Wanted, 200,000 a year: the weighted bar that keeps its plane while a toy helicopter's upper rotor spins at up to 2,490 rpm, and so corrects the pitch of the blades. From a datum at its pivot, with the bar along x, it tilts 11° each way about y on two 0.8 mm steel pins whose ends lie 4.5 mm from the centre; between them stands a 3.4 mm round hub with bosses reaching 2.85 mm along y, and the hub is to stop the tilt. Two links hang from 1.88 mm ball sockets centred 7.2 mm out, level with the pivot, on a line 40° clockwise of the bar seen from above. The bar must stay within the blades' 168 mm circle, may stand no more than 8.7 mm above its pivot when level, as the toy is to be 115 mm high, and may take a 3 N sideways knock at its top.

Holding power grows with the square of the radius, so the mass belongs at the ends. Two weights, 9.2 mm across, sit 44.3 mm out. They are cored from below, which keeps the walls near 1 mm and free of sinks, and weigh about 0.16 g each. The whole is one ABS moulding, stiff enough to keep the weights in line.

The arms are a 0.9 mm web that tapers outward, with a rib 1.7 mm high along the middle against drooping. In the centre a ring of 6.4 mm bore clears the hub's bosses. Its pin holes are 0.88 mm, for free tilting with little slop. Two lands in the ring stand about 2 mm from the centre and meet the hub at 11°.

The 1.8 mm balls stand on studs moulded with the ring. A loop, 1.6 mm thick, rises to 8.7 mm over the hub. At 3 N along the bar its two legs see about 23 MPa, which ABS stands.

The model, in build123d:

```python
"""Upper bar."""

from functools import cache
from math import cos, radians, sin, sqrt
from build123d import *

draft = 1
close_play = 0.08
HIGH = (Align.CENTER, Align.CENTER, Align.MAX)
bar_lead, teeter = 50, 11  # degrees: the bar's lead on the blades' grip, in the rotor's sense; its tilt each way
upper_hub_d = 3.4
bar_pin_d = 0.8
ring_r, ring_bore_r, ring_h, ring_boss_d, ring_boss_r = 4.3, 3.2, 2.4, 3.4, 4.8
ring_mouth, ring_land_w = (1.7, 0.5), 1.6  # round each pin's end; the lands that meet the hub at the end of the teeter
bar_r, weight_d, weight_h, weight_dome, weight_core = 44.3, 9.2, 4, 0.8, (7.2, 3.6)
rod_web, rod_tip_w, rod_rib, rod_flare = 0.9, 1.5, (0.9, 1.7), [(2.6, 3), (6.5, 1.45)]
loop_outer, loop_inner, loop_t = [(4.3, 0.8), (4.15, 4.4), (1.1, 8.7)], [(3.1, 0), (2.95, 4.1), (0.3, 7.5)], 1.6
ball_d, ball_r, ball_neck_d, stud_d = 1.8, 7.2, 1.1, 1.6


def both_sides(half):
    """A closed outline from its half on one side of the x axis."""
    return [*half, *[(x, -y) for x, y in reversed(half) if y]]


@cache
def ball_stud(start):
    """A ball stud along y, from start to the ball."""
    neck = ball_r - sqrt(ball_d**2 - ball_neck_d**2) / 2
    with BuildPart() as stud:
        with BuildSketch():
            with BuildLine():
                Polyline((0, ball_r + ball_d / 2), (0, start), (stud_d / 2, start), (stud_d / 2, neck - 0.8),
                         (ball_neck_d / 2, neck - 0.4), (ball_neck_d / 2, neck))
                ThreePointArc((ball_neck_d / 2, neck), (ball_d / 2, ball_r), (0, ball_r + ball_d / 2))
            make_face()
        revolve(axis=Axis.Y)
    return stud.part


def stabilizer_bar(hand, round_d):
    """A bar along x that teeters about y, until the lands in its ring meet a hub of that diameter."""
    stud = ball_stud(ring_bore_r + 0.4)
    land_x = (round_d / 2 + ring_h / 2 * sin(radians(teeter))) / cos(radians(teeter))
    with BuildPart() as weight:
        with BuildSketch(Plane.XZ):
            r, h, (core_d, core_h) = weight_d / 2, weight_h / 2, weight_core
            with BuildLine():
                Polyline((r - 0.15, h), (r, 0), (r - 0.1, -h), (r - 0.7, -h - 0.4), (core_d / 2, -h - 0.4),
                         (core_d / 2 - 0.15, core_h - h), (0, core_h - h), (0, h + weight_dome))
                TangentArc((0, h + weight_dome), (r - 0.15, h), tangent=(1, 0))
            make_face()
        revolve(axis=Axis.Z)
    with BuildPart() as bar:
        reach = bar_r - weight_d / 2 + 0.6
        with BuildSketch():
            arm = [*rod_flare, (reach, rod_tip_w / 2)]
            Polygon(*both_sides([*[(-x, y) for x, y in reversed(arm)], *arm]), align=None)
        extrude(amount=rod_web / 2, both=True)
        Box(2 * reach, *rod_rib)
        Cylinder(ring_r, ring_h)
        Cylinder(ring_boss_d / 2, 2 * ring_boss_r, rotation=(90, 0, 0))
        Cylinder(ring_bore_r, 2 * ring_boss_d, mode=Mode.SUBTRACT)
        with PolarLocations(land_x, 2):
            Box(ring_bore_r + 0.3 - land_x, ring_land_w, ring_h, align=(Align.MIN, Align.CENTER, Align.CENTER))
        Cylinder((bar_pin_d + close_play) / 2, 2 * ring_boss_r, rotation=(90, 0, 0), mode=Mode.SUBTRACT)
        with Locations(*[Pos(0, side * ring_boss_r, 0) * Rot(-side * 90, 0, 0) for side in (1, -1)]):
            Cylinder(ring_mouth[0] / 2, ring_mouth[1], align=HIGH, mode=Mode.SUBTRACT)
        with Locations((bar_r, 0), (-bar_r, 0)):
            add(weight.part)
        with PolarLocations(0, 2, start_angle=-hand * bar_lead):
            add(stud)
    return bar.part


def loop_slab():
    """The loop's thickness, with its draft."""
    with BuildPart() as slab:
        with BuildSketch():
            Rectangle(loop_t, 3 * ring_r)
        extrude(amount=loop_outer[-1][1] + 1, taper=draft)
    return slab.part


with BuildPart() as loop:
    with BuildSketch(Plane.YZ) as arch:
        Polygon(*loop_outer, *[(-y, z) for y, z in reversed(loop_outer)], align=None)
        fillet(arch.vertices().group_by(Axis.Y)[-1], 1.4)
        Polygon(*loop_inner, *[(-y, z) for y, z in reversed(loop_inner)], align=None, mode=Mode.SUBTRACT)
    extrude(amount=loop_t, both=True)
    add(loop_slab(), mode=Mode.INTERSECT)
with BuildPart() as bar:
    add(stabilizer_bar(-1, upper_hub_d))
    add(loop.part)

result = bar.part
```
